The pens of a drawing toy are also its legs. At the top of each pen, one piece shuts the barrel and plugs the pen into a plywood plate.

Interfaces, along the pen's axis from the barrel's end face:

- Barrel: PP tube, 8.0 mm outside, 6.6 mm bore. The ink reservoir begins 6 mm inside.
- Plate: 2 mm thick, lying 6.5° off square to the pen, its underside about 1.2 mm beyond the barrel's end. Its slot is 5.97 × 5.7 mm, with two teeth that leave 5.3 mm.
- On the way in, this end first passes through a soft ring of 7 mm bore and a slot of 8.18 mm with teeth 7.84 mm apart.
- Three of these carry the plate and a motor, 0.2 N in all. As the toy rocks onto one pen, the thrust into the plate may reach the robot's whole weight, 1 N.
- The pen pulls out by hand, and this piece must stay in the barrel and keep the ink in.

150,000 a year are needed.

I mould it in PP, like most pen ends: it tolerates ink, and it gives when pressed into tube and plate.

The lower spigot is 6.7 mm across and 6 mm long, right down to the reservoir. Two rings of 6.88 mm bite into the 6.6 mm bore, so the seal doesn't depend on the whole length fitting.

The flange is 0.8 mm thick and stops the pen under the plate. It tapers from the barrel's 8 mm to 6.8 mm, so it enters the soft ring and opens it, and the shoulder finds its way between the slot's teeth. A taper that ended at 7.4 mm would do for the teeth, but its flat top would be 0.2 mm a side too wide for the ring's 7 mm bore, and catch on the ring's end. At 6.8 mm the top is still 0.8 mm wider than the plate's slot is long, so it can't slip through.

Above it the stem is 5.7 mm and straight for 2.8 mm, which covers the 2 mm plate despite the lean. Beyond that it has 1.3° of draft and a lead-in. The teeth grip it by 0.2 mm a side.

A tapered bore from below leaves a 1 mm crown and keeps the walls thin. Its pin is drawn first, so the spigot can flex as the barbs leave the mould.

The part in CadQuery (millimetres):

```python
"""End plug. The barrel's end meets the flange at z = 0; the stem above it goes through the top plate."""

from math import copysign, radians, tan
import cadquery as cq

PEN_D = 8
BARREL_BORE = 6.6
PEN_GRIP, LAND = 0.1, 2.8  # seats are straight over a land, and have draft beyond it
BARB_GRIP, BARB_W, BARB_ATS = 0.28, 0.7, (1, 2.3)  # two rings on the spigot bite into the barrel and seal it
LEAD_IN = 0.3
SPIGOT_LEN, SPIGOT_BORE = 6, 4.6  # the bore is measured at the spigot's open end
PLUG_FLANGE, PLUG_D, PLUG_LEN = 0.8, 5.7, 5.5
PLUG_BORE, PLUG_CROWN = 3.7, 1
PLUG_FLANGE_D = 6.8  # the flange is a cone from here to the barrel's size, and leads the barrel through its 7 mm ring and its slot
DRAFT, INSIDE_R = 1, 0.4  # a seat takes up its whole draft before the lead-in, so it comes to 1.2 or 1.3 degrees


def slope(angle):
    return tan(radians(angle))


SPIGOT_D = BARREL_BORE + PEN_GRIP


def seat_profile(d, root_z, length, barbs=()):
    """Radius and height along a push-fit seat from its root: the land with its barb rings, the drafted rest, the lead-in. A negative length points down."""
    way, tip_r, barb_r = copysign(1, length), d / 2 - (abs(length) - LAND) * slope(DRAFT), (BARREL_BORE + BARB_GRIP) / 2
    rings = [(r, root_z + way * (at + step)) for at in barbs for r, step in ((d / 2, -BARB_W / 3), (barb_r, 0), (d / 2, 2 * BARB_W / 3))]
    return [(d / 2, root_z), *rings, (d / 2, root_z + way * LAND), (tip_r, root_z + length - way * 2 * LEAD_IN), (tip_r - LEAD_IN, root_z + length)]


top_z = PLUG_FLANGE + PLUG_LEN
bore_top = top_z - PLUG_CROWN

bore = (
    cq.Workplane("XZ")
    .polyline([(0, -SPIGOT_LEN), (SPIGOT_BORE / 2, -SPIGOT_LEN), (PLUG_BORE / 2, bore_top), (0, bore_top)])
    .close()
    .revolve(360, (0, 0), (0, 1))
)

plug = (
    cq.Workplane("XZ")
    .polyline([(0, -SPIGOT_LEN), *reversed(seat_profile(SPIGOT_D, 0, -SPIGOT_LEN, BARB_ATS)), (PEN_D / 2, 0),
               (PLUG_FLANGE_D / 2, PLUG_FLANGE), *seat_profile(PLUG_D, PLUG_FLANGE, PLUG_LEN), (0, top_z)])
    .close()
    .revolve(360, (0, 0), (0, 1))
    .cut(bore)
    .edges(cq.selectors.NearestToPointSelector((0, 0, bore_top)))
    .fillet(INSIDE_R)
)

result = plug
```
